Floor of the electronics bay in a 54 kg floor robot. It also ties covers to chassis. Datum: floor under the axle, x rearward.
- Below: two chassis lips, 145 to 167 mm off the middle, top at 228 high; M5 at x -95, 87, 250, y ±158.
- Above: four posts, M6 from below, x -53 and 227, y ±130; they carry 10 kg, and 100 N sideways 637 mm up.
- Covers, 3 mm thick and leaning inward, outside at 225 high: nose -284, tail 326, half width 219. M4 screws at 206 high (sides x -25 and 134; tail y ±50) and 216 high (sides x -75; nose y ±40).
- Blower at x 87: 70 mm exhaust downward, three M4 mounts on a 118 circle. A moving 46 mm hose passes at x -168. Its lower cuff ends 135 high on the cleaning head, which turns about a pivot at x -60, 60 high: up to 7.7 degrees to lift and 3.2 to dip.
- Room for two boards (116 x 84, 110 x 96) and ten units up to 96 x 96, screwed from above; 22 mm lamps and sounder below.
- Also above: camera bracket, M4 at x -262, y ±24; service panel, M4 at x 262 and 286, y ±80. Also below, by M3 screws from above: laser scanner at x -220 (screws on a 40 mm square) and two edge-sensor brackets at x -218, y ±92, turned 12 degrees outward. Leads pass through seven 18 mm grommet holes, and the brake-release cable through an 8 mm slot.
- 200 a year.

One sheet of 2 mm DC01 steel does the whole job: laser-cut, bent and powder coated. The laser cuts the outline and the plain holes without a tool; those for pressed-in parts are drilled to size.

The outline follows the body and stays 7 mm inside the covers. Only tabs reach out to them. They turn down parallel to the leaning wall, so each cover screw pulls on a flat face. The two side screws share one long tab, as do the two at the tail; the four front screws have tabs 16 mm wide.

Two millimetres are too thin for a useful M4 thread, and nobody can hold a nut under the shelf once it is on. Pressed-in nuts take the cover screws and the units; the boards stand on pressed-in standoffs.

The posts stand only 15 mm inside the chassis walls, so the kit's 25 N a post hardly bends the sheet. The sideways push adds 100 x 637 / 260 / 2 = 123 N a post and tilts its foot; how far the sheet gives is to be tested. The hose gets a slot 58 mm wide and 76 mm long. A round 58 mm hole would be 6 mm clear all round at rest. That is too little: at full lift the head carries the end of the cuff 75 x sin 7.7° + 108 x (1 - cos 7.7°) = 11 mm rearward, and up to 149 high. It leans the hose the same way, which over the 81 mm from there to the shelf's top adds up to 81 x tan 7.7° = 11 mm. The hose could thus come 22 mm rearward and rub on the round hole's edge, 16 mm short of room. The slot reaches 18 mm farther to the rear, and leaves 2 mm even then. Its front edge is 6 mm ahead of the hose. As the head dips, the end of the cuff goes 75 x sin 3.2° - 108 x (1 - cos 3.2°) = 4 mm forward, and the lean could add 6 mm at the shelf. But the scanner's case, 50 mm square and close under the shelf, stands 4 mm ahead of the hose and stops it 2 mm short of the steel. Whether the hose wears on the case is to be tested.

The part in FreeCAD (millimetres):

```python
"""Shelf."""

import math

import FreeCAD as App
import Part
from FreeCAD import Vector

X, Y, Z = Vector(1, 0, 0), Vector(0, 1, 0), Vector(0, 0, 1)
SIDES = (-1, 1)  # left, right
CLEAR = {3: 3.4, 4: 4.5, 5: 5.5, 6: 6.6, 10: 11}  # clearance holes by thread
CLINCH_HOLE = {4: 5.4, 5: 6.4}
WALL = 3
NOSE_START = -45
HULL = [  # height, nose, half width, tail, radius of the rear corners
    (0, -289, 231, 338, 151),
    (75, -287, 227, 334, 146),
    (150, -285, 223, 330, 141),
    (225, -284, 219, 326, 135),
    (300, -283, 214, 321, 128),
    (380, -280, 205, 314, 119),
    (460, -268, 191, 304, 107),
    (580, -236, 166, 286, 86),
]
CHIN_Z = 206
SKIRT_SCREWS = [(-25, 206), (134, 206), (134, 71)]  # x, z
NOSE_SCREW = (-75, 216)
CHIN_SCREW_Y = 40
TAIL_SCREW = (50, 206)  # y, z
PANEL_HOLE_D = 22.5  # IEC 60947-5-1 mounting hole
SHEET_T, SHELF_Z, SHELF_GAP, SHELF_FLANGE_Z = 2, 228, 7, 196
SHELF_TOP = SHELF_Z + SHEET_T
SHELF_SCREWS = [(x, s * 158) for s in SIDES for x in (-95, 87, 250)]
BOX_X, BOX_BOLT_PITCH = 87, (280, 200)
BOX_BOLTS = [(BOX_X + i * BOX_BOLT_PITCH[0] / 2, s * BOX_BOLT_PITCH[1] / 2) for i in SIDES for s in SIDES]
POST_Y = 130
POSTS = [(x, math.copysign(POST_Y, y)) for x, y in BOX_BOLTS]
GROMMET_HOLE = 18
SHELF_GROMMETS = [(-216, -56), (-216, 56), (-18, -50), (-18, 50), (200, -66), (200, 66), (274, -112)]
SERVICE_X = 274
SERVICE_PITCH = 42
SERVICE_SCREWS = [(SERVICE_X + i * 12, s * 80) for s in SIDES for i in SIDES]
BOWDEN_SLOT = ((197, 226), 8)
HOSE_SLOT = ((-197, -121), 58)  # longer to the rear, where the lifted head leans the hose
EDGE_SENSOR_AT = (-218, 92, 208)
EDGE_TOE = 12
EDGE_FOOT_SCREWS = [(i * 9, 7) for i in SIDES]
MOUNT_PCD = 118
EXHAUST_D = 70
BOARD_MARGIN = 5
POWER_BOARD, MOTION_BOARD = ((20, -140), (116, 84)), ((-140, -92), (110, 96))  # centre, size
EAR = 6  # fixing ears of the bought units
SHELF_UNITS = {  # centre, case size
    "left driver": ((22, 124), (88, 58, 30)),
    "right driver": ((152, 124), (88, 58, 30)),
    "computer": ((-138, 96), (96, 96, 44)),
    "relay": ((152, -124), (84, 46, 58)),
    "contactor": ((262, -36), (44, 42, 44)),
    "fuse": ((262, 36), (44, 26, 14)),
    "charge guard": ((262, 4), (44, 24, 16)),
    "logic converter": ((150, -184), (64, 36, 22)),
    "resistor": ((220, -91), (28, 20, 15)),
}
SECOND_CONTACTOR_AT = (198, -14)  # it stands across
WARNERS_AT = {"left lamp": (-135, -168), "right lamp": (-135, 168), "sounder": (-56, 184)}
SCANNER_X, SCANNER_PITCH = -220, 40
EYE_FOOT_SCREWS = [(-262, s * 24) for s in SIDES]


def circle_of(count, pcd, start=45, centre=(0, 0)):
    turns = [math.radians(start + 360 * k / count) for k in range(count)]
    return [(centre[0] + pcd / 2 * math.cos(a), centre[1] + pcd / 2 * math.sin(a)) for a in turns]


def about(centre, size):
    return centre - size / 2, centre + size / 2


def outline(points):
    """A closed face through (point, corner radius)."""
    corners = []
    for k, (p, r) in enumerate(points):
        back = (points[k - 1][0] - p).normalize()
        ahead = (points[(k + 1) % len(points)][0] - p).normalize()
        angle = back.getAngle(ahead) / 2
        setback = r / math.tan(angle)
        middle = p + (back + ahead).normalize() * (r / math.sin(angle) - r)
        corners.append((p + back * setback, middle, p + ahead * setback, r))
    edges = []
    for k, (start, middle, end, r) in enumerate(corners):
        edges.append(Part.LineSegment(corners[k - 1][2], start).toShape())
        if r:
            edges.append(Part.Arc(start, middle, end).toShape())
    return Part.Face(Part.Wire(edges))


def strip(points, t):
    """Section of a bent sheet: the points run along one face, and the metal lies to their left."""
    path = [Vector(u, v, 0) for u, v in points]
    left = [Z.cross(b - a).normalize() for a, b in zip(path, path[1:])]
    near, far = [(path[0], 0)], [(path[0] + left[0] * t, 0)]
    for corner, before, after in zip(path[1:], left, left[1:]):
        inward = before.cross(after).z > 0
        near.append((corner, 2 * t if inward else t))
        far.append((corner + (before + after) * (t / (1 + before.dot(after))), t if inward else 2 * t))
    return near + [(path[-1], 0), (path[-1] + left[-1] * t, 0)] + far[::-1]


def block(xs, ys, zs, r):
    corners = [(xs[0], ys[0]), (xs[1], ys[0]), (xs[1], ys[1]), (xs[0], ys[1])]
    return outline([(Vector(x, y, zs[0]), r) for x, y in corners]).extrude(Z * (zs[1] - zs[0]))


def plan(z, nose, half, tail, r):
    c = r * (1 - math.sqrt(0.5))
    ellipse = Part.Ellipse(Vector(NOSE_START, 0, z), NOSE_START - nose, half)
    return Part.Wire([
        ellipse.toShape(math.pi / 2, 3 * math.pi / 2),
        Part.LineSegment(Vector(NOSE_START, -half, z), Vector(tail - r, -half, z)).toShape(),
        Part.Arc(Vector(tail - r, -half, z), Vector(tail - c, c - half, z), Vector(tail, r - half, z)).toShape(),
        Part.LineSegment(Vector(tail, r - half, z), Vector(tail, half - r, z)).toShape(),
        Part.Arc(Vector(tail, half - r, z), Vector(tail - c, half - c, z), Vector(tail - r, half, z)).toShape(),
        Part.LineSegment(Vector(tail - r, half, z), Vector(NOSE_START, half, z)).toShape(),
    ])


# The body, lofted through its rows
FLANKS = Part.makeLoft([plan(*row) for row in HULL], True, False, False, 8)


def on_skin(start, way):
    """Where a line from start leaves the skin, and the outward normal there."""
    inside = FLANKS.common(Part.makeLine(start, start + way * 500))
    point = max((v.Point for v in inside.Vertexes), key=lambda p: p.dot(way))
    spot = Part.Vertex(point)
    face = min(FLANKS.Faces, key=lambda f: f.distToShape(spot)[0])
    normal = face.normalAt(*face.Surface.parameter(point))
    if normal.dot(way) < 0:
        normal = normal * -1
    return point, normal


def on_side(x, z, s):
    return on_skin(Vector(x, s, z), Y * s)


def on_nose(y, z):
    return on_skin(Vector(-100, y, z), X * -1)


def on_tail(y, z):
    return on_skin(Vector(300, y, z), X)


def sunk(fixing, depth):
    point, normal = fixing
    return point - normal * depth


SKIRT_FIXINGS = [on_side(x, z, s) for s in SIDES for x, z in SKIRT_SCREWS] + [on_tail(s * TAIL_SCREW[0], TAIL_SCREW[1]) for s in SIDES]
NOSE_FIXINGS = [on_side(*NOSE_SCREW, s) for s in SIDES] + [on_nose(s * CHIN_SCREW_Y, NOSE_SCREW[1]) for s in SIDES]
TAB_GAPS = [0.05] * len(SKIRT_FIXINGS) + [0.1, 0.1, 0.2, 0.2]  # between a cover and the flat tab under each of its screws


def cover_tab(fixing, width, bottom, gap):
    """A tab of the shelf that turns down along the inside of a cover."""
    wall, normal = sunk(fixing, WALL + gap), fixing[1]
    out = Vector(normal.x, normal.y, 0).normalize()
    across = out.cross(Z)
    lean = lambda z: (wall.z - z) * normal.z / normal.dot(out)
    section = strip([(lean(bottom), bottom), (lean(SHELF_TOP), SHELF_TOP), (-30, SHELF_TOP)], SHEET_T)
    origin = Vector(wall.x, wall.y, 0) - across * (width / 2)
    return outline([(origin + out * p.x + Z * p.y, r) for p, r in section]).extrude(across * width)


def unit_screws(centre, size):
    return [(centre[0] + i * (size[0] / 2 + EAR), centre[1]) for i in SIDES]


def board_holes(centre, size):
    return [(centre[0] + i * (size[0] / 2 - BOARD_MARGIN), centre[1] + s * (size[1] / 2 - BOARD_MARGIN)) for i in SIDES for s in SIDES]


def placed(place, points):
    moved = [place.multVec(Vector(x, y, 0)) for x, y in points]
    return [(p.x, p.y) for p in moved]


STANDOFFS = board_holes(*POWER_BOARD) + board_holes(*MOTION_BOARD)
SECOND_CONTACTOR = App.Placement(Vector(*SECOND_CONTACTOR_AT, 0), App.Rotation(Z, 90))
SHELF_UNIT_SCREWS = [p for unit in SHELF_UNITS.values() for p in unit_screws(*unit)] + placed(
    SECOND_CONTACTOR, unit_screws((0, 0), SHELF_UNITS["contactor"][1]))
EDGE_BRACKETS = [App.Placement(Vector(EDGE_SENSOR_AT[0], s * EDGE_SENSOR_AT[1], 0), App.Rotation(Z, -s * EDGE_TOE)) for s in SIDES]
EDGE_FIXINGS = [p for bracket in EDGE_BRACKETS for p in placed(bracket, EDGE_FOOT_SCREWS)]
SCANNER_SCREWS = circle_of(4, SCANNER_PITCH * math.sqrt(2), centre=(SCANNER_X, 0))
MOUNTS = circle_of(3, MOUNT_PCD, start=0, centre=(BOX_X, 0))
SHELF_NUTS = SHELF_UNIT_SCREWS + MOUNTS + EYE_FOOT_SCREWS + SERVICE_SCREWS
STANDOFF_D = 4.2

_, nose, half, tail, r = HULL[3]
gap = WALL + SHELF_GAP
(x0, z), (x1, _) = SKIRT_SCREWS[:2]

shelf = Part.Face(plan(SHELF_Z, nose + gap, half - gap, tail - gap, r - gap)).extrude(Z * SHEET_T)
tabs = [cover_tab(on_side((x0 + x1) / 2, z, s), x1 - x0 + 24, SHELF_FLANGE_Z, TAB_GAPS[0]) for s in SIDES]
for fixing, tab_gap in zip(NOSE_FIXINGS, TAB_GAPS[len(SKIRT_FIXINGS):]):
    tabs.append(cover_tab(fixing, 16, CHIN_Z + 2, tab_gap))
tabs.append(cover_tab(on_tail(0, TAIL_SCREW[1]), 2 * TAIL_SCREW[0] + 24, SHELF_FLANGE_Z, TAB_GAPS[0]))
shelf = shelf.fuse(tabs).removeSplitter()

cuts = [Part.makeCylinder(CLINCH_HOLE[4] / 2, 8, sunk(p, WALL + 4), p[1]) for p in SKIRT_FIXINGS + NOSE_FIXINGS]
for points, d in [
    (SHELF_SCREWS, CLEAR[5]), (POSTS, CLEAR[6]), (SHELF_GROMMETS, GROMMET_HOLE),
    ([(BOX_X, 0)], EXHAUST_D), (WARNERS_AT.values(), PANEL_HOLE_D),
    (SCANNER_SCREWS + EDGE_FIXINGS, CLEAR[3]), (STANDOFFS, STANDOFF_D), (SHELF_NUTS, CLINCH_HOLE[4]),
]:
    cuts += [Part.makeCylinder(d / 2, SHEET_T, Vector(x, y, SHELF_Z)) for x, y in points]
cuts.append(block(BOWDEN_SLOT[0], about(SERVICE_PITCH, BOWDEN_SLOT[1]), (SHELF_Z, SHELF_TOP), 3))
cuts.append(block(HOSE_SLOT[0], about(0, HOSE_SLOT[1]), (SHELF_Z, SHELF_TOP), 28))

result = shelf.cut(cuts)
Part.show(result)
```
